Around the contact gap of each breaker pole we want a magnetic part that strengthens the field of a fault current and so drives the arc off the contacts. Taking as datum the back of the live copper strap, on the axis of the fixed contact, the strap is 40 mm wide and 5 mm thick, a prop leaves 3.5 mm free behind it, and the open moving contact stands 32.7 mm in front. An insulating liner shields the part from the arc with two pockets centred 23.5 mm to either side, which narrow to 4 mm wide and 15 mm high at their closed ends, 37 mm in front; the need is 40,000 a year.

The field must cross the whole gap, so the part is a U: a web behind the strap and a leg on each side of the contacts. The legs reach 35 mm in front of the web, which its coating holds 0.25 mm behind the strap. They end 2 mm past the open contact, so the arc stands between them over its full length.

I stamp and fold it from 3 mm mild steel, which is magnetically soft and bends easily. The legs are 44 mm apart inside, 2 mm clear of the strap's edges, and the inner bend radius of 2 mm keeps the corners off the copper.

The steel lies against a live strap, so it is dipped in epoxy, 0.25 mm thick, which keeps it out of the current path. Web and coating together fill the 3.5 mm in front of the prop. In the liner's pockets the coated legs, 3.5 mm thick and 14.5 mm high, have 0.25 mm of play all round at the tightest point. The web has a 4 mm hole in its middle.

CAD program (build123d, mm):

```python
"""Slot iron. Its legs stand beside the contact gap, inside the arc liner."""

from build123d import *

PITCH = 70
SLOT_IRON_H = 36
IRON = 3
IRON_X = 22
CUT = Mode.SUBTRACT


def discs(diameter, points, mode=Mode.ADD):
    with Locations(*points):
        Circle(diameter / 2, mode=mode)


def bore(diameter, points, d0, d1, plane=Plane.XY, mode=CUT):
    with BuildSketch(plane.offset(d0), mode=Mode.PRIVATE) as plan:
        discs(diameter, points)
    extrude(plan.sketch, d1 - d0, mode=mode)


def strip(middle_line, thickness, radius, plane, half_width):
    """Bent strip, with the inner radius of its bends."""
    with BuildSketch(plane, mode=Mode.PRIVATE) as section:
        with BuildLine():
            FilletPolyline(*middle_line, radius=radius + thickness / 2)
        trace(line_width=thickness)
    extrude(section.sketch, half_width, both=True)


def channel(inside, floor, top, thickness, radius):
    """A U of sheet with its legs at both sides, to be trimmed to its side view."""
    x, z = inside + thickness / 2, floor + (thickness if top < floor else -thickness) / 2
    strip([(-x, top), (-x, z), (x, z), (x, top)], thickness, radius, Plane.XZ, PITCH)


with BuildPart() as motor:
    channel(IRON_X, 0, SLOT_IRON_H, IRON, 2)
    Box(PITCH, 14, PITCH, mode=Mode.INTERSECT)  # also trims the legs from 36 to 35
    bore(4, [(0, 0)], -IRON, 0)

result = motor.part
```
